The whole robot, 53 kg, hangs from this plate when the hoist lifts it. It closes the torso's frame between the shoulders.

Origin on the waist axis, x to the rear, y sideways. Below, the two shoulder plates offer M4 threads at x = −36 and 16, y = ±92. On top stand two 12 mm studs, threaded M6, at (−10, ±80); they carry the lifting eyes and the sensor mast. The slings pull at 67 mm above the plate and lean 16° outward.

A sensor's bracket is screwed down at (−46, ±16) and the hood at (20, ±24), all with M3. The sensor's cable comes up from below near the middle, just behind its bracket. The covers leave room from x = −65 to 40 and y = ±105, but slope in at the front corners: at y = ±105 the room begins at x = −52. We make 50 robots a year.

Lifting sets the thickness. Each stud is pulled up with 53 × 9.81 / 2 = 260 N, 12 mm inside the screws, and outward with 75 N at a height of 67 mm. Both bend the plate the same way: 260 × 12 + 75 × 67 = 8100 N mm. At its weakest section, beside the outer windows, about 24 mm of width remain. In 5 mm plate that gives 8100 / (24 × 5² / 6) = 81 MPa, low for 7075.

The outline is cut by laser, and the four M3 threads are drilled and tapped in a jig. The studs are screwed on from below through 6.6 mm holes.

The plate is 196 mm wide where it lies on the shoulder plates. In the middle it reaches from x = −56 to 28, to carry the bracket and the hood. Three windows save weight; the middle one also lets the cable through.

The part in build123d (millimetres):

```python
"""Top plate. Heights are measured from the hip axes, 644 below its underside."""

import math
from build123d import *

def grid(xs, ys):
    return [(x, y) for x in xs for y in ys]


def both(v):
    return -v, v


SHOULDER_X = -10
CLEAR = {2.5: 2.9, 3: 3.4, 4: 4.5, 5: 5.5, 6: 6.6}
TOP_Z = (644, 649)
TOP_SCREWS = grid((-36, 16), both(92))
STUDS = grid([SHOULDER_X], both(80))
HOOD_SCREWS = grid([20], both(24))
ADD = Mode.ADD
CUT = Mode.SUBTRACT


def mirrored(half):
    """Corners of an outline that is symmetric about its upright axis."""
    return [*half, *((-c[0], *c[1:]) for c in reversed(half))]


def disc(d, at=(0, 0)):
    return Face(Wire.make_circle(d / 2, Plane(origin=at)))


def chained(bends):
    """A face from corners (one point) and arcs (three points), joined by straight lines."""
    edges = []
    for bend, after in zip(bends, bends[1:] + bends[:1]):
        if len(bend) == 3:
            edges.append(Edge.make_three_point_arc(*bend))
        if (after[0] - bend[-1]).length > 1e-6:
            edges.append(Edge.make_line(bend[-1], after[0]))
    face = Face(Wire(edges))
    return face if face.normal_at().Z > 0 else -face


def outline(corners, radius=0):
    """A face through corners (x, y) or (x, y, radius)."""
    points, bends = [Vector(*c[:2]) for c in corners], []
    for k, corner in enumerate(corners):
        p, r = points[k], corner[2] if len(corner) > 2 else radius
        a, b = (points[k - 1] - p).normalized(), (points[(k + 1) % len(points)] - p).normalized()
        half = math.acos(max(-1, a.dot(b))) / 2
        bends.append([p + a * (r / math.tan(half)), p + (a + b).normalized() * (r / math.sin(half) - r), p + b * (r / math.tan(half))] if r else [p])
    return chained(bends)


def panel(x0, x1, y0, y1, radius=0):
    return outline([(x0, y0), (x1, y0), (x1, y1), (x0, y1)], radius)


def slab(sketch, z0, z1, mode=ADD, on=Plane.XY):
    """Extrudes a sketch, or a list of them, between two heights over a plane."""
    faces = [on.offset(min(z0, z1)) * f for s in (sketch if isinstance(sketch, list) else [sketch]) for f in s.faces()]
    extrude(faces, amount=abs(z1 - z0), dir=on.z_dir, mode=mode)


def drill(spots, d, z0, z1, on=Plane.XY):
    slab([disc(d, p) for p in spots], z0, z1, CUT, on)


with BuildPart() as part:
    slab(Rot(0, 0, -90) * outline(mirrored([(30, -56), (98, -42), (98, 22), (30, 28)]), 5), *TOP_Z)
    slab([panel(-38, 12, *ys, 6) for ys in ((-70, -32), (32, 70))] + [panel(-24, 12, -22, 22, 6)], *TOP_Z, CUT)
    drill(TOP_SCREWS, CLEAR[4], *TOP_Z)
    drill(STUDS, CLEAR[6], *TOP_Z)
    drill(HOOD_SCREWS + grid([-46], both(16)), 3, *TOP_Z)

result = part.part
```
